At the front of each rubber track on an 11 kg robot, a wheel turns the belt round. It isn't driven.

- Belt: T10 with teeth inside, 32 mm wide. Wrapped round the wheel, its inner tooth tips lie on a circle of 117.1 mm.
- A guide disc, 2 mm thick, is screwed to each face with four M4 screws on a radius of 42 mm. The two discs stand 34 mm apart.
- Two 6001 bearings (12 × 28 × 8) on a fixed axle. They go in from the outer face, and a cap on the outer disc closes them in.
- Load: up to 226 N of belt pull in reverse, at 37 rpm.
- Dusty ducts; low weight matters, since the robot is carried by hand.
- 240 a year.

An idler needs no teeth. A plain rim of 117.1 mm carries the belt on its tooth tips, which saves cutting 39 gaps.

The wheel is turned from 6061 bar. The bore of 27.98 mm grips the outer rings, because the wheel turns and the axle doesn't. One bore takes both bearings, so they are in line. A lip 2 mm wide, open to 24.5 mm, stops the inner bearing.

To save weight, four windows are milled through, leaving a rim about 3.5 mm thick, a hub wall of 4 mm and four spokes 9 mm wide. Each spoke also holds the disc screws, with 2.5 mm of metal on either side of the M4 thread. The threads are 9 mm deep from each face, so their drills don't meet in the 34 mm width. Window corners of 6.5 mm radius suit a stout cutter.

The part in CadQuery (millimetres):

```python
"""Idler wheel."""

import cadquery as cq

PITCH = {2: 0.4, 3: 0.5, 4: 0.7, 5: 0.8, 6: 1}  # metric coarse threads
EDGE = 0.4  # lead-in on turned corners
TIGHT_BORE = -0.02
WHEEL_W = 34
IDLER_D = 117.1  # plain, under the tips of the belt's inner teeth
RIM_R, SPOKE_W, WINDOW_R, HUB_WALL = 55, 9, 6.5, 4
WHEEL_SCREW_R, WHEEL_SCREWS, WHEEL_THREAD = 42, 4, 9
IDLER_BEARING = (12, 28, 8)
WHEEL_LIP = 2


def tap_drill_depth(m, depth):
    return depth + 3 * PITCH[m]


def tap(body, plane, m, depth):
    """Blind threads on the screw circle, with the tap drill running on past them."""
    for d, deep in ((m, depth), (m - PITCH[m], tap_drill_depth(m, depth))):
        body = (
            body.copyWorkplane(cq.Workplane(plane))
            .polarArray(WHEEL_SCREW_R, 0, 360, WHEEL_SCREWS)
            .hole(d, deep)
        )
    return body


def wheel_windows(seat):
    spoke = cq.Workplane("XY").box(2 * (RIM_R + 1), SPOKE_W, WHEEL_W, centered=(True, True, False))
    return (
        cq.Workplane("XY")
        .circle(RIM_R)
        .circle(seat / 2 + HUB_WALL)
        .extrude(WHEEL_W)
        .cut(spoke)
        .cut(spoke.rotate((0, 0, 0), (0, 0, 1), 90))
        .edges("|Z")
        .fillet(WINDOW_R)
    )


rim = IDLER_D / 2
lip = 24.5 / 2
seat = (IDLER_BEARING[1] + TIGHT_BORE) / 2

wheel = (
    cq.Workplane("XZ")
    .polyline(
        [
            (rim - EDGE, 0),
            (rim, EDGE),
            (rim, WHEEL_W - EDGE),
            (rim - EDGE, WHEEL_W),
            (seat + EDGE, WHEEL_W),
            (seat, WHEEL_W - EDGE),
            (seat, WHEEL_LIP),
            (lip + EDGE, WHEEL_LIP),
            (lip, WHEEL_LIP - EDGE),
            (lip, EDGE),
            (lip + EDGE, 0),
        ]
    )
    .close()
    .revolve(360, (0, 0, 0), (0, 1, 0))
    .cut(wheel_windows(2 * seat))
)

for z, way in ((0, -1), (WHEEL_W, 1)):
    wheel = tap(wheel, cq.Plane((0, 0, z), (1, 0, 0), (0, 0, way)), 4, WHEEL_THREAD)

result = wheel
```
